- Job: the pivot on one side of a robot's wrist. It turns with the wrist inside the forearm's cheek, and the hand motor's leads, a bundle about 5.5 mm thick with small plugs, pass through it.
- Datum: its seat in the wrist's side; distances go outward.
- Wrist: recess 61.5 mm across, 47 mm pilot bore with an O-ring recess at its mouth, four M3 threads on a 55 mm circle at 45°.
- The cheek's seal housing starts at 5.5 mm. Lip seal for a 40 mm shaft from 5.5 to 9.5 mm; bearing with a 40 mm bore from 10.5 to 16.5 mm, which must slide on.
- A cable drum is screwed to the outer end with two M3 on a 34 mm circle, at 30° and 150°.
- Radial load at the bearing up to 1.05 kN; ±120° at 450°/s.
- Coolant at the seal. Make 1,500 a year.

The tight spot is the 5.5 mm between seat and seal housing, which must hold the flange and its screw heads. A 3 mm flange with low button heads of 1.65 mm comes to 4.65 mm and turns free.

From the 61 mm flange a journal of 39.98 mm runs out to 17.5 mm. It carries the seal's lip and the bearing, and ends 1 mm past the bearing so that the drum sits on it and not on the ring. A 1 mm chamfer leads the bearing on. Inward, a 46.96 mm pilot, 3 mm long, centres the part.

The bore is 28 mm for the plugs. That leaves a 6 mm wall, enough for the drum's M3 threads in the end face. Stress is low: 1,050 N × 10.5 mm / 4,775 mm³ = 2.3 MPa at the flange. So 6061-T6 will do, turned from tube, drilled and tapped, and hard anodised for the lip. The journal's and pilot's sizes hold after anodising: a 0.05 mm coat adds about 0.025 mm a side, so they are turned to 39.93 and 46.91 mm, or neither the bearing nor the wrist's bore would take them. The M3 threads are plugged against the coat.

CAD program (CadQuery, mm):

```python
"""Wrist trunnion."""

import math
import cadquery as cq

PLAY, PRESS = 0.04, 0.02
PITCH = 0.5
CLEARANCE = 3.4
DRILL_POINT = 140
FORE_RIM = 45
WRIST_THROAT = 47
WRIST_BEARING_BORE = 40
# turns with the wrist, sunk in its side
BORE, FLANGE_D, FLANGE, PCD, COUNT, SCREW, REACH = 28, 61, 3, 55, 4, 3, 3
WRIST_TRUNNION_SEAT = 28.5
DRUM_PCD = 34
DRUM_SCREWS_AT = (30, 150)
DRUM_SCREW_DEPTH = 6
EDGE = 0.3
END_EDGE = 1
JOURNAL_END = FORE_RIM + 1

end = JOURNAL_END - WRIST_TRUNNION_SEAT
pilot_r = (WRIST_THROAT - PLAY) / 2
flange_r = FLANGE_D / 2
journal_r = (WRIST_BEARING_BORE - PRESS) / 2
bore_r = BORE / 2

# A profile of (radius, height) with its edges broken
profile = [
    (pilot_r - EDGE, -REACH),
    (pilot_r, -REACH + EDGE),
    (pilot_r, 0),
    (flange_r - EDGE, 0),
    (flange_r, EDGE),
    (flange_r, FLANGE - EDGE),
    (flange_r - EDGE, FLANGE),
    (journal_r, FLANGE),
    (journal_r, end - END_EDGE),
    (journal_r - END_EDGE, end),
    (bore_r + END_EDGE, end),
    (bore_r, end - END_EDGE),
    (bore_r, -REACH + EDGE),
    (bore_r + EDGE, -REACH),
]
piece = cq.Workplane("XZ").polyline(profile).close().revolve(360, (0, 0, 0), (0, 1, 0))

# Screw holes through the flange
flange_holes = (
    cq.Workplane("XY", origin=(0, 0, -0.5))
    .polarArray(PCD / 2, 45, 360, COUNT)
    .circle(CLEARANCE / 2)
    .extrude(FLANGE + 1)
)
piece = piece.cut(flange_holes)

# Tapped holes for the drum, with the tap drill going ahead
drill_r = (SCREW - PITCH) / 2
drill_depth = DRUM_SCREW_DEPTH + 2 * PITCH
point = drill_r / math.tan(math.radians(DRILL_POINT / 2))
drum_hole = (
    cq.Workplane("XZ")
    .polyline([
        (0, -drill_depth - point),
        (drill_r, -drill_depth),
        (drill_r, -DRUM_SCREW_DEPTH),
        (SCREW / 2, -DRUM_SCREW_DEPTH),
        (SCREW / 2, 1),
        (0, 1),
    ])
    .close()
    .revolve(360, (0, 0, 0), (0, 1, 0))
)
for angle in DRUM_SCREWS_AT:
    a = math.radians(angle)
    piece = piece.cut(
        drum_hole.translate((DRUM_PCD / 2 * math.cos(a), DRUM_PCD / 2 * math.sin(a), end))
    )

result = piece
```
